We need the window in front of the left headlamp of a small camera drone, 100,000 a year. Coordinates in mm: x left from the mid-plane, y rearward, z up from the floor.

The nose wall is 1.4 thick, measured along y. Its opening has the corners (x, z) 12.2, 48.6; 17, 50.5; 24.8, 50.7; 26.6, 45.8; 25.6, 45.2; 17.6, 46.6. The wall's outer face is faceted, ruled between these sections (y, z):
- x 11: -79.5, 49.2; -79.3, 48.4; -78.3, 47.6; -78.3, 44.4; -79, 43.4
- x 17.3: -73.9, 51.7; -74, 51.2; -73.8, 50.7; -74.7, 46.4; -76, 42
- x 27: -68.6, 51.9; -68.7, 51.4; -68.5, 51; -68.9, 45.2; -69.6, 41.4

A lamp board stands behind, its front at y -66.4, out to x 23. From about x 24.4 outward the frame's front wall stands behind, its front at y -65.8. The window goes in from behind, should look flush, and must not fall out forward when the nose is knocked.

The window has to pass white light, follow a faceted nose and stay in when knocked. I mould it in PC, which is tough, and glue it in from behind.

The body fills the opening with 0.1 mm of play all round. Its front copies the wall's facets 0.1 mm behind them, so it looks flush but never stands proud to be scratched.

A flange behind the wall stops it from coming out forward and gives the glue a ledge. It overlaps the opening by about 0.8 to 1 mm at the inner end and along most of the top and bottom, and is 1.7 mm thick. It ends at x 23.5.

The back follows the same facets 3.1 mm behind the wall's outer face. That keeps the piece an even 3 mm deep through the opening and leaves 1.2 mm to the lamp board at the board's outer edge, and more further in. The tightest place is the window's outer tip, 0.3 mm in front of the frame, so the back can't go deeper there.

The model, in build123d:

```python
"""Left headlamp."""

import math
from functools import cache
from build123d import *

DRAFT = 0.7
PLAY = 0.1
PLATE_Z = 36.8
BEZEL_T = 1.4
BEZEL_FACE = {
    11.0: [(-75.7, 55.65), (-79.5, 49.2), (-79.3, 48.4), (-78.3, 47.6), (-78.3, 44.4), (-79, 43.4), (-78.8, 41.6), (-76, PLATE_Z)],
    17.3: [(-71.7, 54.4), (-73.9, 51.7), (-74, 51.2), (-73.8, 50.7), (-74.7, 46.4), (-76, 42), (-75.9, 41.2), (-74.4, PLATE_Z)],
    27.0: [(-67.8, 52.9), (-68.6, 51.9), (-68.7, 51.4), (-68.5, 51), (-68.9, 45.2), (-69.6, 41.4), (-69.6, 40.6), (-68.8, PLATE_Z)],
    28.3: [(-67.3, 52.7), (-67.4, 51.9), (-67.4, 51.4), (-67.4, 51), (-67.4, 45.2), (-67.4, 41.4), (-67.4, 40.6), (-67.4, PLATE_Z)]}
HEADLAMP = [(12.2, 48.6), (17, 50.5), (24.8, 50.7), (26.6, 45.8), (25.6, 45.2), (17.6, 46.6)]  # x, z
HEADLAMP_FLANGE = [(11.4, 47.8), (11.4, 49.2), (17, 51.5), (23.5, 51.7), (23.5, 44.6), (17.6, 45.6)]


def lean(height, angle=DRAFT):
    return abs(height) * math.tan(math.radians(angle))


def inset(points, by):
    """An outline with every side moved inward."""
    turn = math.copysign(1, sum(a[0] * b[1] - b[0] * a[1] for a, b in zip(points, points[1:] + points[:1])))
    moved = []
    for before, here, after in zip(points[-1:] + points[:-1], points, points[1:] + points[:1]):
        m, n = (Vector(a[1] - b[1], b[0] - a[0]).normalized() * turn for a, b in ((before, here), (here, after)))
        step = (m + n) * (by / (1 + m.dot(n)))
        moved.append((here[0] + step.X, here[1] + step.Y))
    return moved


def ring(points, z, radius=0.0):
    wire = Wire.make_polygon([(x, y, z) for x, y in points])
    return Face(wire).fillet_2d(radius, wire.vertices()).outer_wire() if radius else wire


def drafted(points, z0, z1, angle=DRAFT, radius=0.0):
    """An outline raised from z0 to z1, narrowing on the way."""
    if not angle:
        return Solid.extrude(Face(ring(points, z0, radius)), (0, 0, z1 - z0))
    shrink = lean(z1 - z0, angle)
    return Solid.make_loft([ring(points, z0, radius), ring(inset(points, shrink), z1, radius and radius - shrink)], ruled=True)


FRONT_VIEW = Plane((0, 0, 0), x_dir=(1, 0, 0), z_dir=(0, -1, 0))  # sketch x, z; its height is -y


def bezel_mask(front=0.0, back=BEZEL_T, margin=0.0):
    """The bezel's faceted face, between two depths behind it; the margin carries it on past its edges."""
    stations = [(x, face) for x, face in BEZEL_FACE.items()]
    if margin:
        stations.append((stations[-1][0] + margin, stations[-1][1]))
    sections = []
    for x, face in [(-x, face) for x, face in reversed(stations)] + stations:
        if margin:
            face = [(face[0][0], face[0][1] + margin), *face, (face[-1][0], face[-1][1] - margin)]
        sections.append(Wire.make_polygon([(x, y + front, z) for y, z in face] + [(x, y + back, z) for y, z in reversed(face)]))
    return Solid.make_loft(sections, ruled=True)


@cache
def make_left_headlamp():
    with BuildPart() as lens:
        add(FRONT_VIEW * drafted(inset(HEADLAMP, PLAY), 60, 85, 0))
        add(bezel_mask(0.1, BEZEL_T + 5), mode=Mode.INTERSECT)
        flange = FRONT_VIEW * drafted(HEADLAMP_FLANGE, 60, 85, 0)
        add(flange & bezel_mask(BEZEL_T + 0.02, BEZEL_T + 4))
        add(bezel_mask(2 * BEZEL_T + 0.3, BEZEL_T + 8), mode=Mode.SUBTRACT)
    return lens.part


result = make_left_headlamp()
```
